- Foot plate for one of four posts that carry an aircraft's rotor truss. It bolts down onto a matching plate on the pilot's cage.
- Above: a 25 mm square tube, aluminium 6061, permanently joined at the plate's centre. Its corners point toward the two bolts.
- Below: an 8 mm slotted spring pin (ISO 8752) stands 12 mm up from the matching plate, on the post's axis, to guide the truss down. Where nothing squeezes it, it measures 8.5 to 8.8 mm.
- Bolts: two M8 cap screws with 13 mm heads, 31 mm either side of the pin.
- Four such joints stand on an 800 mm square and must all line up, although welding pulls the frames.
- Load: about 550 N upward at full thrust.
- 12 a year.

Four joints have to meet at once, so the holes matter more than the plate. I cut the blank by laser with only a 4 mm hole in the middle, which vents the post during welding. The three real holes are drilled afterwards, from the jig that also drills the matching plates. Weld pull then no longer counts.

The bolt holes are 9 mm. The centre hole is 10 mm, because the standing end of the spring pin can open to 8.8 mm: a 9 mm hole would leave as little as 0.2 mm of play, and the truss could jam on four corners. 10 mm gives at least 1.2 mm of play and still leads the bolts into their holes.

The outline is a slot shape, 90 × 46 mm. It leaves 14 mm beyond each bolt's centre, and nearly 6 mm beside the post's corners for the weld. The screw heads clear the post by 7 mm.

At 4 mm thick, 275 N a bolt on a 14 mm lever gives about 30 MPa. The plate is 6061, to weld to the post.

The model, in FreeCAD:

```python
"""Truss flange."""

import FreeCAD as App
import Part
from FreeCAD import Vector

CLEAR = {4: 4.5, 5: 5.5, 6: 6.6, 8: 9}  # ISO 273 medium holes
FLANGE_T, FLANGE_LENGTH, FLANGE_WIDTH, FLANGE_BOLTS = 4, 90, 46, 62
PILOT_D = 8
PILOT_PLAY = 2  # over the nominal size: the pin's standing end can open to 8.8


def cut_bores(part, bores):
    """Takes the bores out of the part."""
    for at, along, d, depth in bores:
        part = part.cut(Part.makeCylinder(d / 2, depth, at, along))
    return part


def flange_blank():
    r = FLANGE_WIDTH / 2
    x = FLANGE_LENGTH / 2 - r
    outline = Part.Wire([
        Part.LineSegment(Vector(-x, -r, 0), Vector(x, -r, 0)).toShape(),
        Part.Arc(Vector(x, -r, 0), Vector(x + r, 0, 0), Vector(x, r, 0)).toShape(),
        Part.LineSegment(Vector(x, r, 0), Vector(-x, r, 0)).toShape(),
        Part.Arc(Vector(-x, r, 0), Vector(-x - r, 0, 0), Vector(-x, -r, 0)).toShape(),
    ])
    blank = Part.Face(outline).extrude(Vector(0, 0, FLANGE_T))
    return blank.cut(Part.makeCylinder(FLANGE_T / 2, FLANGE_T))  # vents the tube while it is welded


def flange_holes(pilot):
    """Two bolts and the pilot between them. Cage and truss are drilled after welding, both from one jig."""
    return [
        (Vector(k * FLANGE_BOLTS / 2, 0, FLANGE_T), Vector(0, 0, -1), CLEAR[8] if k else pilot, 2 * FLANGE_T)
        for k in (-1, 0, 1)
    ]


TRUSS_FLANGE_HOLES = flange_holes(PILOT_D + PILOT_PLAY)

result = cut_bores(flange_blank(), TRUSS_FLANGE_HOLES)
Part.show(result)
```
